Please design the piece that stops a trailer's swinging leg from pulling out of its bracket. Datum: the rear end of the pivot boss, on its axis.

The boss is 44.7 mm across and has three M8 threads on a 13 mm radius. The mounting plate turns on it in a 45 mm hole; its rear face is 0.5 mm in front of the datum. The drawbar's side is 11.5 mm behind the datum, and nothing may touch it. Lock holes in the plate begin 46 mm from the axis and must stay open.

The leg tips with 494 N m. On one side its carrier presses on the plate 47 mm from the axis; on the other side your piece holds the plate back. The boss joint is tightened to 28 N m per bolt and stays closed. Greased, outdoors, 20,000 a year.

A plain round disc holds equally well in every swing position. At 76 mm across it overlaps the plate's hole by 15.5 mm all round and stays 8 mm short of the lock holes.

Its rim takes 494 / (0.047 + 0.038) = 5.8 kN. The bolts keep it tight on the boss, so it bends from the boss's edge, 15.7 mm inside the rim, over a chord 61 mm long. In 8 mm S355 that is about 138 MPa. At 5 mm it would reach the yield of 355 MPa.

With 8 mm of thickness, 3.5 mm is left to the drawbar. There is no place for standing bolt heads, so the three 8.4 mm holes are countersunk to 17.92 mm. The cones also centre the disc, and with such an overlap it needs no register.

It is blanked from strip, drilled and countersunk in a jig, tumbled and zinc plated.

CAD program (OpenSCAD, mm):

```openscad
// Retaining disc.

$fn = 96;
eps = 0.01;

DISC_D = 76;  // lies behind the plate's raised centre
DISC_T = 8;
PIVOT_BOLTS = 3;
PIVOT_CIRCLE = 13;  // radius
PIVOT_BOLT_HOLE = 8.4;
PIVOT_HEAD_D = 17.92;

// Through hole with a 90 degree countersink, opening at the top of the disc
module csk_hole() {
    hole_r = PIVOT_BOLT_HOLE / 2;
    head_r = PIVOT_HEAD_D / 2;

    rotate_extrude()
        polygon([
            [0, -eps],
            [hole_r, -eps],
            [hole_r, DISC_T - (head_r - hole_r)],
            [head_r + eps, DISC_T + eps],
            [0, DISC_T + eps]
        ]);
}

module disc() {
    difference() {
        cylinder(h = DISC_T, d = DISC_D, $fn = 192);

        for (i = [0 : PIVOT_BOLTS - 1])
            rotate([0, 0, 90 + i * 360 / PIVOT_BOLTS])
                translate([PIVOT_CIRCLE, 0, 0])
                    csk_hole();
    }
}

disc();
```
